The left armrest of a driver's console is a hollow box full of hydraulic hoses. This part is its inner wall and its floor. Measure back from the dash's front face, left from the machine's middle, and up from the ground.

- The outer console wall is 325 left; its upper edge is at 645.
- The dash ends at 165 left.
- The armrest's cover lies with its underside at 1,117. From 339 back it is cut away for the seat between the wall and 262 left; that step needs closing from 995 up.
- A 2.9 kg valve block, 146 long and 76 wide, sits at 645 up, centred 188 back and 262 left. It has M6 threads in its base, 58 to each side.
- Hoses drop down ahead of the block and behind it.
- The driver's floor hangs on the wall's inner side at about 697 and brings up to 1,000 N, when the driver stands beside the wall.
- 200 a year.

Wall and shelf are one piece of 3 mm S235, laser-cut and folded, so no seam runs along the corner that carries the valve block. The shelf is 160 mm wide with its top at 645 mm, level with the outer wall, to which it is welded. The wall rises from it to the cover's underside at 1,117 mm.

Two holes of 6.6 mm take the block's screws from below. The shelf is open on both sides of the block: 80 x 126 mm in front and 46 x 126 mm behind. All corners have a 10 mm radius, so that hoses don't rub on a sharp one. The radii don't blunt the sheet's cut edges, which are sharp all round both openings and would chafe through a hose that moves against them. So a notched nylon grommet strip for 3 mm sheet covers these edges, 395 mm of it in front and 327 mm behind. It is bought by the metre, and pushed on after painting and before the hoses are laid.

At the rear the upper 122 mm of the wall turn outward by 97 mm. This flange closes the step that the cover leaves for the seat, and stiffens the wall's free edge. The floor's load runs in the wall's own plane to its welds at the dash and the shelf, and 3 mm is ample for 1,000 N: even at the wall's rear end, 329 mm from the dash, that stresses the 472 mm high wall by only 3 N/mm² in bending in its plane. The floor's ledge reaches 40 mm in from the wall, so the load also bends the sheet sideways: with all of it on the ledge's lip, 40 N m over the ledge's length of 270 mm make about 100 N/mm², under half of the 235 N/mm² at which S235 yields.

The model, in FreeCAD:

```python
"""Arm wall. x runs back, with the dash's front face at -233; y runs right from the machine's middle, so left is negative; z runs up from the ground."""

import FreeCAD as App
import Part
from FreeCAD import Vector

SIDES = (-1, 1)  # left, right
CLEAR = {3: 3.4, 4: 4.5, 6: 6.6, 8: 9, 10: 11, 12: 13.5, 16: 17.5}  # ISO 273 clearance holes
CONSOLE_T = 3
CONSOLE_HALF = 328
CONSOLE_X = (-432, -230, 106)
CONSOLE_INNER = CONSOLE_HALF - CONSOLE_T
SILL_Z = 645
ARM_Y = -165
ARM_Z = (995, 1120)
ARM_END_Y = -262
MANIFOLD_AT = (-45, -262)
MANIFOLD_BOLT = 58


def folded(start, corner, end, thickness, radius):
    """The section of a sheet with one square bend: its outer face runs through the points, and the metal lies inside the bend."""
    u, v = (start - corner).normalize(), (end - corner).normalize()
    outer = radius + thickness
    centre = corner + (u + v) * outer
    middle = (u + v).normalize()
    a, b = corner + u * outer, corner + v * outer
    c, d = b + u * thickness, a + v * thickness
    return Part.Face(Part.Wire([
        Part.LineSegment(start, a).toShape(),
        Part.Arc(a, centre - middle * outer, b).toShape(),
        Part.LineSegment(b, end).toShape(),
        Part.LineSegment(end, end + u * thickness).toShape(),
        Part.LineSegment(end + u * thickness, c).toShape(),
        Part.Arc(c, centre - middle * radius, d).toShape(),
        Part.LineSegment(d, start + v * thickness).toShape(),
        Part.LineSegment(start + v * thickness, start).toShape(),
    ]))


def block(x0, x1, y0, y1, z0, z1, radius):
    """A box with its upright edges rounded."""
    box = Part.makeBox(x1 - x0, y1 - y0, z1 - z0, Vector(x0, y0, z0))
    upright = [e for e in box.Edges if e.BoundBox.ZLength > (z1 - z0) / 2]
    return box.makeFillet(radius, upright)


def make_arm_wall():  # the inner wall of the left console, with the shelf of the manifold
    _, dash, back = CONSOLE_X
    top = ARM_Z[1] - CONSOLE_T
    front = dash - CONSOLE_T
    under = SILL_Z - CONSOLE_T
    wall = folded(Vector(front, -CONSOLE_INNER, under), Vector(front, ARM_Y, under), Vector(front, ARM_Y, top), CONSOLE_T, CONSOLE_T).extrude(Vector(back - dash - 7, 0, 0))
    flange = folded(Vector(back, ARM_END_Y, ARM_Z[0]), Vector(back, ARM_Y, ARM_Z[0]), Vector(back - 10, ARM_Y, ARM_Z[0]), CONSOLE_T, CONSOLE_T).extrude(Vector(0, 0, top - ARM_Z[0]))
    wall = wall.fuse(flange).removeSplitter()
    cuts = [
        block(dash + 20, MANIFOLD_AT[0] - 85, -CONSOLE_INNER + 12, ARM_Y - 22, under, SILL_Z, 10),  # the hoses go down here; grommet strip, not drawn, covers the edges of both openings
        block(MANIFOLD_AT[0] + 85, back - 20, -CONSOLE_INNER + 12, ARM_Y - 22, under, SILL_Z, 10),
    ]
    cuts += [Part.makeCylinder(CLEAR[6] / 2, 40, Vector(MANIFOLD_AT[0] + s * MANIFOLD_BOLT, MANIFOLD_AT[1], SILL_Z - 20)) for s in SIDES]
    return wall.cut(cuts).removeSplitter()


result = make_arm_wall()
Part.show(result)
```
